The front cover of a rail cart closes its long side and part of its deck. It is welded to two end covers, to two corner caps that close the hood's corners from z 180 up, and to a ledge under its rim that carries the deck covers. x runs from the cart's middle, y is negative to the front, z is above the rail.

- Frame top: z 205, with M5 threads at x 0 and ±375, y -425.
- Lifting plates come down to z 214. Their 25 mm columns pass at x ±230 and ±400, y -395; 8 mm bolts at x ±455, y -440, whose springs press 16 mm washers up against the rim.
- Wheels of 135 mm, fitted after the cover, at x -348 (adjustable from -354 to -346) and 383.5, z 67.5.
- Guide roller brackets at x ±482.5 reach z 90; their rollers stand out to y -497.5.
- Sensor faces at y -486: 27 x 74 at x -245 and 236.5, z 126.5; 25 x 42 at x -185.5 and 284.5, z 138.5; 15 x 40 at x -129, z 66 and x 194, z 117; 12 round at x -185.5, z 74.
- Lane wall: y -500.
- 200 a year.

One 2 mm DC01 sheet, laser-cut and bent on a brake, makes the skirt, a 45° shoulder and a rim that reaches 140 mm in from the outer face. At 200 a year a press tool would not pay.

The outer face is at y -490, 10 mm from the lane wall. Its inner face is then 2 mm outside the sensors, so the cover can drop past them. Each sensor has its own window.

The wheel arches have a 78 mm radius. With the left wheel at the far end of its adjustment, about 4 mm remains. From each wheel out to the corner the lower edge steps up from z 27 to z 93, which clears the roller brackets by 3 mm.

The rim lies on the frame with its top at z 207, 7 mm under the lifting plates. Column holes are 28 mm. The holes for screws and bolts are 1.5 mm over normal clearance, because a welded cover strays. The ends are rolled to a 20 mm radius and the rim is mitred to meet the end covers.

The model, in CadQuery:

```python
"""Front skirt."""

import math
import cadquery as cq

LENGTH = 1100
WIDTH = 980
DECK_Z = 207
SKIN, BEND_R = 2, 2
SKIRT_Z, NOTCH_Z = 27, 93  # lower edge between the wheels, and at the corners
SHOULDER, CORNER_R, CAP_Z = 16, 20, 180  # 45 degree top edge, upright corners, seam under the corner caps
RIM = 140  # width of the hood's top, round the deck covers
ARCH_R, ARCH_Z = 78, 66
HOOD_SCREW_X, HOOD_PLAY = (-375, 0, 375), 1.5  # its holes are wider by what a welded hood strays
SCANNER_AT, SCANNER_WINDOW = [(-245, 126.5), (236.5, 126.5)], (28, 75)
OBSTACLE_AT, OBSTACLE_WINDOW = [(-183.5, 138.5), (282.5, 138.5)], (32, 46)
MARKER_AT, MARKER_WINDOW = [(-130, 66), (195, 117)], (22, 41)
PROBE_AT, PROBE_WINDOW = (-185.5, 74), 14
DRIVE_X, IDLER_X = -348, 383.5
FRAME_TOP = DECK_Z - SKIN
SIDE_Y = 420
PLATE_T = 10
PLATE_Y = 395
COLUMN_X = 230
COLUMN_D = 25
BAR_POST_X = 400  # the outer columns
LIMIT_X = 455
LIMIT_Y = 440
SIDES = (1, -1)
CLEAR = {3: 3.4, 4: 4.5, 5: 5.5, 6: 6.6, 8: 9, 10: 11, 12: 13.5}

CORNER_X, CORNER_Y = LENGTH / 2 - CORNER_R, WIDTH / 2 - CORNER_R
OPEN_X, OPEN_Y = LENGTH / 2 - RIM, WIDTH / 2 - RIM
CREASE_Z = DECK_Z - SHOULDER
FRONT_WINDOWS = [(SCANNER_AT, SCANNER_WINDOW), (OBSTACLE_AT, OBSTACLE_WINDOW), (MARKER_AT, MARKER_WINDOW)]
RIM_HOLES = [
    ([(s * x, -PLATE_Y) for s in SIDES for x in (COLUMN_X, BAR_POST_X)], COLUMN_D + 3),
    ([(s * LIMIT_X, -LIMIT_Y) for s in SIDES], CLEAR[8] + HOOD_PLAY),
    ([(x, -SIDE_Y - PLATE_T / 2) for x in HOOD_SCREW_X], CLEAR[5] + HOOD_PLAY),
]


def hood_section(out):
    """Skirt, shoulder and rim, with the outer face at y = `out`."""
    back = SKIN * math.tan(math.radians(22.5))
    outer = [(out, CREASE_Z), (out + SHOULDER, DECK_Z)]
    inner = [(out + SHOULDER + back, FRAME_TOP), (out + SKIN, CREASE_Z - back)]
    points = [(out, SKIRT_Z), *outer, (out + RIM, DECK_Z), (out + RIM, FRAME_TOP), *inner, (out + SKIN, SKIRT_Z)]
    return points, outer, inner


def bends(points):
    """The two creases along x that pass through the points."""
    first, second = [cq.selectors.NearestToPointSelector((0, y, z)) for y, z in points]
    return first + second


def make_front_skirt():
    """Its ends are rolled round the upright corners, its rim is mitred."""
    points, outer, inner = hood_section(-WIDTH / 2)
    skirt = (
        cq.Workplane("YZ", origin=(-CORNER_X, 0, 0))
        .polyline(points)
        .close()
        .extrude(2 * CORNER_X)
        .edges(bends(outer))
        .fillet(BEND_R + SKIN)
        .edges(bends(inner))
        .fillet(BEND_R)
    )

    deck = cq.Workplane("XY", origin=(0, 0, DECK_Z))
    r, q = CORNER_R, CORNER_R - SKIN
    c = math.sqrt(0.5)
    for s in SIDES:
        corner = (
            cq.Workplane("XY", origin=(s * CORNER_X, -CORNER_Y, NOTCH_Z))
            .moveTo(0, -r)
            .threePointArc((s * r * c, -r * c), (s * r, 0))
            .lineTo(s * q, 0)
            .threePointArc((s * q * c, -q * c), (0, -q))
            .close()
            .extrude(CAP_Z - NOTCH_Z)
        )
        mitre = [(s * CORNER_X, -CORNER_Y), (s * OPEN_X, -OPEN_Y), (s * CORNER_X, -OPEN_Y)]
        skirt = skirt.union(corner).cut(deck.polyline(mitre).close().extrude(5, both=True))

    # What is cut out of the skirt, in x and z.
    front = cq.Workplane("XZ", origin=(0, -WIDTH / 2, 0))
    for x in (DRIVE_X, IDLER_X):
        notch_x = x + math.copysign(LENGTH / 4, x)
        skirt = skirt.cut(front.pushPoints([(x, ARCH_Z)]).circle(ARCH_R).extrude(5, both=True))
        skirt = skirt.cut(front.pushPoints([(notch_x, NOTCH_Z / 2)]).rect(LENGTH / 2, NOTCH_Z).extrude(5, both=True))
    for spots, size in FRONT_WINDOWS:
        skirt = skirt.cut(front.pushPoints(spots).rect(*size).extrude(5, both=True))
    skirt = skirt.cut(front.pushPoints([PROBE_AT]).circle(PROBE_WINDOW / 2).extrude(5, both=True))

    for spots, d in RIM_HOLES:
        skirt = skirt.cut(deck.pushPoints(spots).circle(d / 2).extrude(5, both=True))
    return skirt


result = make_front_skirt()
```
